- Guides two 12 mm cables where they leave a robot's turret to cross the shoulder joint. They slide a little as the arm swings.
- Datum: the turret's upright side wall; x forward from the turning axis, heights from the floor.
- Wall: three M6 threads, at x -8 at heights 255 and 305, and at x -40 at height 280.
- The cables run forward past x 18, centred 44 mm off the wall at height 290. Their 22 mm plugs must pass.
- A rubber grommet with a 3 mm lining, for a 4 mm panel, protects them.
- The arm sweeps past above height 340.
- The turret's deck lies below; it rises to height 237 at the wall.
- Load: cable drag only. Spatter and splash.
- 300 a year.

Cable drag is light, so one angle of 4 mm sheet does the job and suits the grommet. 5052-H32 takes the single bend at an inside radius of 6 mm. The blank is laser-cut with all its holes.

One leg, 86 mm high, lies on the wall under the three M6 screws. It ends at height 326, below the sweeping arm. The other leg stands out 84 mm and carries a 40 mm eye centred on the cables' path. Inside the grommet's lining 34 mm stay free, just enough for the second 22 mm plug beside the first 12 mm cable. The leg's upper outer corner is cut off on a slant, which still leaves about 8 mm of metal round the eye.

CAD program (build123d, mm):

```python
"""Cable bracket. An angle on the turret's far side; the harness passes through its eye.

x runs forward from the turning axis, y up from the floor and z out from the wall.
"""

import math
from dataclasses import dataclass, replace
from build123d import *

SHOULDER_OFFSET, SHOULDER_HEIGHT = 160, 450
SHOULDER = Vector(-SHOULDER_OFFSET, 0, SHOULDER_HEIGHT)
DRAFT = 1.3  # of the castings, degrees
LID = 4  # thickness of the bracket's sheet
ORING_CORD = 2
PITCH = {3: 0.5, 4: 0.7, 5: 0.8, 6: 1, 8: 1.25, 10: 1.5, 14: 2}  # ISO metric coarse
CLEAR = {3: 3.4, 4: 4.5, 5: 5.5, 6: 6.6, 8: 9}  # ISO 273 medium
HEAD = {3: 5.5, 4: 7, 5: 8.5, 6: 10, 8: 13, 10: 16, 14: 21}  # ISO 4762
X, Y, Z = Vector(1, 0, 0), Vector(0, 1, 0), Vector(0, 0, 1)
CUT = Mode.SUBTRACT


@dataclass(frozen=True)
class Cycloidal:
    """A two-stage cycloidal reducer; z runs from its output face toward the motor."""

    name: str
    output_d: float
    output_pcd: float
    output_screw: tuple  # size, length
    dowel: tuple  # in the output face: diameter, length, how far from the axis
    body_d: float
    flange_d: float
    flange: tuple  # its two faces
    flange_pcd: float
    flange_screw: tuple  # size, length
    length: float  # to the end of the case; the output stands 2 further
    motor_at: float
    module: float
    end_screw: tuple  # holds the pinion on the motor shaft
    grams: tuple  # case, output, crank

    @property
    def room(self):
        """Where its seat in a link ends."""
        return self.length + 4


@dataclass(frozen=True)
class Servo:
    """An AC servo motor; z runs from its flange face into the body."""

    name: str
    side: float
    pcd: float
    screw: int
    flange: float
    spigot: tuple  # diameter, height
    shaft: tuple  # diameter, length
    key: tuple  # width, length; none on a shaft with a flat
    ends: tuple  # of the stator housing, the brake and the encoder
    cap_d: float
    sockets: tuple  # power and encoder: diameter, how far from the axis, across, along
    grams: tuple  # stator housing, rotor, brake, encoder
    terminal_box: tuple = ()  # how far from the axis, width, from
    cord: float = ORING_CORD  # of the O-ring on its spigot, where it closes a grease chamber


RV40 = Cycloidal("cycloidal reducer RV-40E, 121 to 1, 412 N m", 135, 96, (14, 40), (10, 20, 55), 160, 190, (31, 55), 175, (8, 40), 74, 96, 0.9, (6, 55), (4750, 4130, 210))
RV_SCREWS = 16
SERVO_110 = Servo("AC servo motor 110 frame, 220 V 1.0 kW 4 N m, 0.7 N m/A, to 4500 rpm, 24 V brake, absolute encoder, with oil seal", 110, 130, 8, 12, (95, 5), (19, 55), (6, 25), (186, 234, 264), 84, ((24, 98, -20, 106), (22, 66, 0, 249)), (4200, 1500, 1000, 300), (78, 64, 92))
SERVO_130 = Servo("AC servo motor 130 frame, 220 V 1.5 kW 5 N m, 0.7 N m/A, to 4500 rpm, 24 V brake, absolute encoder, with oil seal", 130, 145, 8, 14, (110, 5), (19, 55), (6, 25), (125, 183, 224), 88, ((30, 96, 28, 150), (34, 84, 0, 203)), (5300, 2000, 1400, 300))
SERVO_40 = Servo("AC servo motor 40 frame, 220 V 100 W 0.32 N m, to 6000 rpm, 24 V brake, absolute encoder", 40, 46, 4, 5, (30, 2.5), (8, 25), (), (54, 78, 95), 36, ((10, 26, 6, 27), (9, 25, -6, 86)), (330, 120, 150, 60))
J1_HEIGHT = 148
ZERO_PIN = 6
ZERO_PIN_AT = (119, 121)
SKIRT_BOTTOM = 170
DECK_Z = (233, 241)
LIP_R = (145, 150.5)
CEILING = 222
STOP_PIN = (25, 85)
STOP_PIN_R = 131
STOP_PIN_Z = (200, 232)
HANGER_ANGLE = 50
HANGER = 6
HANGER_BOSS_R = 117
WELL_TOP = 332
WELL_DRAIN, WELL_DRAIN_ANGLE, WELL_DRAIN_FALL = (8, 16), 130, 5  # diameter and length; it leads splash water from the J1 motor's well to the far side of the deck
BLOCK_Y = (-118, 126)
DECK_SCREW, DECK_PLUGS = (85, -105), [(-85, -105), (-85, 105), (115, 72)]  # the screw's head stands beside the block
CABLE_BOX_WIDTH = 122
CABLE_BOX_Z = (186, 262)
ZERO_PAD = ((98, 130), (175, 203), 132)  # x, z, and how far to each side
FRONT_STOP = Vector(-144, 116, 210)
FRONT_STOP_SLANT = 21
REAR_STOP = Vector(30, 108, WELL_TOP - 4)
OUTPUT_Y = 88
ENTRY_SCREWS = (70, 32)
TURRET_BLOCK_AT = Vector(200, -6, 202)
J2_BUFFER = (32, 32, 10, 14)


def facing(origin, z, x=None):
    """A plane whose z points the given way."""
    return Plane(origin, x or (Y if abs(Vector(z).X) > 0.9 else X), z)


def ring(pcd, count, start=0.0):
    return [(pcd / 2 * math.cos(a), pcd / 2 * math.sin(a)) for a in (math.radians(start + 360 * k / count) for k in range(count))]


def polar(radius, angle):
    return ring(2 * radius, 1, angle)[0]


def radial(angle, z):
    """The level plane whose x points away from J1 at that angle."""
    return Plane(Z * z, X.rotate(Axis.Z, angle), Z)


def corners(width, height, centre=(0, 0)):
    return [(centre[0] + u * width / 2, centre[1] + v * height / 2) for u, v in ((1, 1), (-1, 1), (-1, -1), (1, -1))]


def outline(points, radius=0.0, plane=Plane.XY):
    """A polygon with rounded corners."""
    area = sum(a[0] * b[1] - a[1] * b[0] for a, b in zip(points, [*points[1:], points[0]]))
    with BuildSketch() as shape:
        Polygon(*(points if area > 0 else points[::-1]), align=None)
        if radius:
            fillet(shape.vertices(), radius)
    return plane * shape.sketch.face()


def disc(d, at=(0, 0), plane=Plane.XY):
    return Face(Wire.make_circle(d / 2, plane.shift_origin(plane.from_local_coords(tuple(at)))))


def on_draft(at, way, rise):
    """The plane of a cast wall that faces the given way, but leans back toward rise by the draft."""
    return Plane(at, z_dir=way + rise * math.tan(math.radians(DRAFT)))


@dataclass(frozen=True)
class Holes:
    """A pattern of holes below a plane; the screws, the threads and the machines' programs all follow from it."""

    face: Plane
    at: list
    d: float
    depth: float
    pitch: float = 0  # tapped
    through: float = 0  # a tapped hole's drill goes on to this depth
    sink: tuple = ()  # counterbore above the plane: diameter, height
    reamed: bool = False
    blind: bool = False  # of a plain hole
    cone: float = 0  # diameter of a 90 degree countersink

    @property
    def drill(self):
        return round(self.d - self.pitch + 0.001, 1) if self.pitch else self.d - 0.2 * self.reamed

    @property
    def drilled(self):
        return self.through or self.depth + 3 * self.pitch + (1 if self.reamed and self.blind else 0)

    def planes(self, above=0.0):
        return [Plane(self.face.from_local_coords((*p, above)), self.face.x_dir, self.face.z_dir) for p in self.at]

    def seats(self, above=0.0, on=Location()):
        return [on * p.location for p in self.planes(above)]

    def threads(self):
        return [{"male": False, "d": self.d, "pitch": self.pitch, "from": p.origin, "to": p.origin - p.z_dir * self.depth} for p in self.planes()]


def tapped(face, at, size, depth, through=0.0, pitch=0.0):
    return Holes(face, at, size, depth, pitch or PITCH[size], through)


def clearance(face, at, size, depth, sink=()):
    return Holes(face, at, CLEAR[size], depth, sink=sink)


def buffer_hole(face, size):
    return tapped(face, [(0, 0)], size[2], size[3] + 2)


def entry_screws(face, depth=9.5, through=0.0):
    return tapped(face, corners(*ENTRY_SCREWS), 4, depth, through)


def drill(*patterns):
    tools = []
    for holes in patterns:
        for p in holes.planes():
            tool = Solid.make_cylinder(holes.d / 2, holes.depth + 1, p.offset(-holes.depth))
            if holes.drilled > holes.depth:
                tool += Solid.make_cylinder(holes.drill / 2, holes.drilled, p.offset(-holes.drilled))
            if holes.sink:
                tool += Solid.make_cylinder(holes.sink[0] / 2, holes.sink[1], p)
            if holes.cone:
                tool += Solid.make_cone(0, holes.cone / 2, holes.cone / 2, p.offset(-holes.cone / 2))
            tools.append(tool)
    add(tools, mode=CUT)


def flange_circle(rv):
    return ring(rv.flange_pcd, RV_SCREWS, 180 / RV_SCREWS)


def motor_circle(motor):
    return ring(motor.pcd, 2 if motor is SERVO_40 else 4, 45)


def flange_diagonal(motor):
    return motor.pcd + HEAD[motor.screw] + 2


def grease_port(face, at, through):
    return tapped(face, [at], 10, 10, through, 1)  # for DIN 908 M10x1


def case_holes(rv, motor, unit):
    """What a link needs to carry a reducer's case and its motor."""
    flange, pad = Plane(unit.offset(rv.flange[1]).origin, unit.x_dir, -unit.z_dir), unit.offset(rv.motor_at)
    wall, (size, length) = rv.motor_at - rv.room, rv.flange_screw
    return {"case": tapped(flange, flange_circle(rv), size, length - rv.flange[1] + rv.flange[0] + 2), "motor": tapped(pad, motor_circle(motor), motor.screw, wall, wall)}


def pad_port(motor, unit):
    return grease_port(unit.offset(RV40.motor_at), (0, motor.side / 2 + 8), RV40.motor_at - RV40.room)


J1_UNIT = Plane.XY.offset(J1_HEIGHT)
OUTER = Plane.XY.offset(LID)
J2_UNIT = facing(SHOULDER + Y * OUTPUT_Y, -Y)
LID_SCREWS = [(x, y) for x in (112, 168, 224) for y in (-53.5, 53.5)]
TURRET_ENTRY = facing((TURRET_BLOCK_AT.X, CABLE_BOX_WIDTH / 2, 222), Y)  # for the arm's trunks
BLOCK_SCREWS = [(-17, 0), (17, 0)]
HANGER_FRAME = radial(HANGER_ANGLE, SKIRT_BOTTOM - HANGER)
HANGER_SCREWS = [((HANGER_BOSS_R + LIP_R[0]) / 2, v) for v in (-9, 9)]
FRONT_STOP_WAY = (-X).rotate(Axis.Y, FRONT_STOP_SLANT)
FRONT_LUG_X, SET_SCREW_WAY = -214, 52
WELL_DRAIN_WAY = X.rotate(Axis.Y, WELL_DRAIN_FALL).rotate(Axis.Z, WELL_DRAIN_ANGLE)
WELL_DRAIN_AT = Vector(*polar(flange_diagonal(SERVO_110) / 2, WELL_DRAIN_ANGLE), J1_HEIGHT + RV40.motor_at + WELL_DRAIN[0] / 2)  # it starts level with the motor's seat
J1_HOLES, J2_HOLES = case_holes(RV40, SERVO_110, J1_UNIT), case_holes(RV40, SERVO_130, J2_UNIT)
TURRET_HOLES = {
    **{f"J1 {name}": holes for name, holes in J1_HOLES.items()},
    **{f"J2 {name}": holes for name, holes in J2_HOLES.items()},
    "J2 through": replace(J2_HOLES["case"], at=flange_circle(RV40)[1::4], through=RV40.motor_at - RV40.flange[1]),
    "deck": tapped(Plane.XY.offset(DECK_Z[0] + 4), DECK_PLUGS, 8, 15, 15),  # hold the casting on the mill, and are plugged after
    "deck screw": replace(tapped(Plane.XY.offset(CEILING + 10), [DECK_SCREW], 8, 10, 10), sink=(HEAD[8] + 1, 5)),
    "J1 grease": pad_port(SERVO_110, J1_UNIT),
    "J2 grease": pad_port(SERVO_130, J2_UNIT),
    "drain": Holes(Plane(WELL_DRAIN_AT, z_dir=WELL_DRAIN_WAY).offset(WELL_DRAIN[1]), [(0, 0)], *WELL_DRAIN),
    "stop pin": Holes(facing(Z * STOP_PIN_Z[0], -Z), [(-STOP_PIN_R, 0)], STOP_PIN[0], STOP_PIN_Z[1] - STOP_PIN_Z[0], reamed=True, blind=True),
    "set screw": replace(tapped(facing((FRONT_LUG_X + SET_SCREW_WAY, 0, 208), -X), [(0, 0)], 6, 20, 20), sink=(CLEAR[6], SET_SCREW_WAY + 1)),  # holds that pin
    "hanger": tapped(Plane(Z * SKIRT_BOTTOM, HANGER_FRAME.x_dir, -Z), HANGER_SCREWS, 6, 12),
    "rear stop": replace(buffer_hole(Plane(REAR_STOP), J2_BUFFER), sink=(J2_BUFFER[0] + 1, 5)),
    "front stop": buffer_hole(on_draft(FRONT_STOP, FRONT_STOP_WAY, Y), J2_BUFFER),
    "zero": Holes(Plane.XY.offset(ZERO_PAD[1][1]), [ZERO_PIN_AT], ZERO_PIN, ZERO_PAD[1][1] - ZERO_PAD[1][0], reamed=True),
    "lid": tapped(Plane.XY.offset(CABLE_BOX_Z[1]), LID_SCREWS, 4, 10),
    "block": tapped(Plane(TURRET_BLOCK_AT), BLOCK_SCREWS, 4, 10),
    "bracket": tapped(facing((0, BLOCK_Y[1], 0), Y, -X), [(-8, 255), (-8, 305), (-40, 280)], 6, 12),
    "entry": entry_screws(TURRET_ENTRY),
}
BRACKET_X, BRACKET_Z, BRACKET_REACH, BRACKET_SLANT, BRACKET_BEND = (-52, 16), (240, 326), 84, 24, 6
BRACKET_EYE, BRACKET_EYE_D = (44, 290), 40

with BuildPart() as bracket:
    with BuildSketch(Plane.XZ.offset(-BRACKET_Z[1])) as angle:
        corner = BRACKET_X[1]
        Polygon((BRACKET_X[0], 0), (corner + LID, 0), (corner + LID, BRACKET_REACH), (corner, BRACKET_REACH), (corner, LID), (BRACKET_X[0], LID), align=None)
        fillet([v for v in angle.vertices() if (v.X, v.Y) == (corner, LID)], BRACKET_BEND)
        fillet([v for v in angle.vertices() if (v.X, v.Y) == (corner + LID, 0)], BRACKET_BEND + LID)
    extrude(amount=BRACKET_Z[1] - BRACKET_Z[0])
    leg = Plane((corner - 1, 0, 0), Z, -X)
    extrude(outline([(BRACKET_REACH - BRACKET_SLANT, BRACKET_Z[1]), (BRACKET_REACH, BRACKET_Z[1]), (BRACKET_REACH, BRACKET_Z[0] + BRACKET_SLANT)], plane=leg), -6, mode=CUT)
    extrude(disc(BRACKET_EYE_D, BRACKET_EYE, leg), -6, mode=CUT)
    drill(clearance(OUTER, TURRET_HOLES["bracket"].at, 6, LID))

result = bracket.part
```
